A lift cylinder must end its stroke at 1,355 mm on something solid inside it. The part sits loose round the rod, between piston and gland.

- Rod 30 mm, barrel bore 40.
- With the piston right down, its flat top lies 1,637 mm below the gland's flat lower face.
- The piston's top is flat from 30 to about 38 mm in diameter, the gland's face from 31 to 41.
- The rod's guide bush begins 15 mm above that face; the further the piston stays from it at full lift, the better the rod is guided.
- Worst case: 18 MPa under the piston while it stands against the stop.
- It must not touch the honed bore. The room is vented, with a film of oil.
- 400 a year.

The length follows from the stroke: 1,637 - 1,355 = 282 mm. A plain tube of that length does the whole job. At full lift it also keeps the piston 297 mm from the guide bush, so the long rod is held over a good base.

At 18 MPa a 40 mm piston pushes with 22.6 kN. A tube 38 mm outside with a 3.5 mm wall has 379 mm² and sees 60 MPa, which S235 carries easily, and at this length it won't buckle.

The 31 mm bore slides over the rod with 0.5 mm all round, and the outside still clears the honed barrel by about 0.4 mm when the tube lies to one side. Both ends bear on flat faces over nearly their full ring.

Drawn tube comes with these diameters, so the part is only sawn square, deburred and blackened. It needs no fixing, as the piston carries it.

The part in CadQuery (millimetres):

```python
"""Stop tube."""

import cadquery as cq

FORK_LOW = 90
FORK_HIGH = 2800
STROKE = (FORK_HIGH - FORK_LOW) / 2
GLAND_Z = (1815, 1866)
PISTON_H = 50
PISTON_Z, STOP_TUBE = 128, (38, 3.5)  # the piston comes down to the base and leaves no air under it; a tube on the ram ends its stroke
STOP_TUBE_L = GLAND_Z[0] - STROKE - PISTON_H - PISTON_Z

d, wall = STOP_TUBE

result = cq.Workplane("XY").circle(d / 2).circle(d / 2 - wall).extrude(STOP_TUBE_L)  # it also keeps piston and bush 300 mm apart at full lift
```
